Two fans on the rear wall of an oven need a cover that guides their air and keeps fingers out. Measure from the rear wall, the oven floor and the middle of the width.

- Fans: 142 mm across, centres 170 mm either side of the middle and 211 mm up, standing 28.5 mm off the wall.
- Round each fan is a heating ring, 178 mm across, standing 24 mm off the wall.
- Air is drawn in at each fan's centre and must leave sideways, toward walls 317 mm from the middle.
- Shelves are pushed back until they touch your part, 39.5 mm off the wall.
- Pilot holes for 4.2 mm tapping screws: 270 mm either side, at 36 and 346 mm up.
- Lamps begin 360 mm up.

It sees 450 °C during cleaning, and fat at other times. It must come off from the front. Quantity: 3,000 a year.

Heat and fat settle the material: 1 mm DC01 steel, cut and folded, then enamelled.

The face stands 39.5 mm off the wall, where the shelves stop, and leaves 10 mm in front of the fans. Above and below, it slopes back to flanges that lie flat on the wall and take the four screws. The top flange ends 356 mm up, just under the lamps.

In front of each fan are 30 upright slots, 34 × 7 mm, over a field about 124 × 116 mm, so air enters near the fan's centre. The sides fold back toward the wall, 288 mm from the middle, and have 19 slots of 28 × 8 mm each. Air passes the heating ring and leaves there, with 29 mm to spread before the oven wall. Slots no wider than 8 mm stop a finger. The open ends of the two slopes, at least 60 mm from the rings, still need a test with a probe finger.

The model, in FreeCAD:

```python
"""Baffle.

x runs from the middle of the width, y back from the front of the oven, z up from the kitchen floor.
The oven's rear wall is at y = 484.5 and its floor at z = 229.
"""

import math
import FreeCAD as App
import Part
from FreeCAD import Vector

SHEET = 1
STOUT = 1.5
BEND = 1
CLEAR = 4.8
OVEN_D = 483
OVEN_Y = STOUT + OVEN_D
FAN_X = 170
FAN_Z = 440
BAFFLE_Y = 445

OVEN_SCREWS = [(x, z) for x in (-270, 270) for z in (265, 575)]  # these take the heat of cleaning, and are stainless

X, Y, Z = Vector(1, 0, 0), Vector(0, 1, 0), Vector(0, 0, 1)


def slots(origin, along, across, size, grid):
    """A field of vent slots."""
    length, width = size
    step_along, step_across, n_along, n_across = grid
    normal = along.cross(across)
    r = width / 2
    end, side, tip = along * (length / 2 - r), across * r, along * (length / 2)
    start = origin - normal * 4
    outline = Part.Wire([
        Part.Arc(start + end - side, start + tip, start + end + side).toShape(),
        Part.LineSegment(start + end + side, start - end + side).toShape(),
        Part.Arc(start - end + side, start - tip, start - end - side).toShape(),
        Part.LineSegment(start - end - side, start + end - side).toShape(),
    ])
    slot = Part.Face(outline).extrude(normal * 8)
    return [
        slot.translated(
            along * (step_along * (i - (n_along - 1) / 2))
            + across * (step_across * (j - (n_across - 1) / 2))
        )
        for i in range(n_along)
        for j in range(n_across)
    ]


def bends(shape, *points):
    """Picks the bend edges that are centred on points (y, z)."""
    return [
        e for e in shape.Edges
        if any(math.hypot(e.CenterOfMass.y - y, e.CenterOfMass.z - z) < 0.01 for y, z in points)
    ]


face, x = BAFFLE_Y + SHEET, 285
miter = SHEET * math.tan(math.atan2(OVEN_Y - face, 20) / 2)
line = [(OVEN_Y, 585), (OVEN_Y, 565), (face, 545), (face, 295), (OVEN_Y, 275), (OVEN_Y, 255)]
back = [(y - SHEET, z + dz) for (y, z), dz in zip(line, (0, miter, miter, -miter, -miter, 0))]

profile = [Vector(-x, y, z) for y, z in line + back[::-1]]
baffle = Part.Face(Part.makePolygon(profile + profile[:1])).extrude(Vector(2 * x, 0, 0))
# inside, then outside
baffle = baffle.makeFillet(BEND * SHEET, bends(baffle, back[1], line[2], line[3], back[4]))
baffle = baffle.makeFillet(BEND * SHEET + SHEET, bends(baffle, line[1], back[2], back[3], line[4]))

width, depth = 2 * (x + 3), OVEN_Y - 1 - BAFFLE_Y
sides = Part.makeBox(width, depth, 240, Vector(-width / 2, BAFFLE_Y, 300))
sides = sides.makeFillet(BEND * SHEET + SHEET, bends(sides, (BAFFLE_Y, 420)))
inside = Part.makeBox(width - 2 * SHEET, depth, 240, Vector(-width / 2 + SHEET, face, 300))
inside = inside.makeFillet(BEND * SHEET, bends(inside, (face, 420)))
baffle = baffle.fuse(sides.cut(inside)).removeSplitter()

holes = []
for side in (-1, 1):
    # the air leaves through slotted sides that keep fingers out
    holes += slots(Vector(side * (x + 3), BAFFLE_Y + 20, 420), Y, Z, (28, 8), (1, 12, 1, 19))
    holes += slots(Vector(side * FAN_X, face, FAN_Z), Z, X, (34, 7), (41, 13, 3, 10))

screws = [Part.makeCylinder(CLEAR / 2, 5, Vector(sx, OVEN_Y - SHEET, sz), Y) for sx, sz in OVEN_SCREWS]
baffle = baffle.cut(holes + screws)

result = baffle
Part.show(result)
```
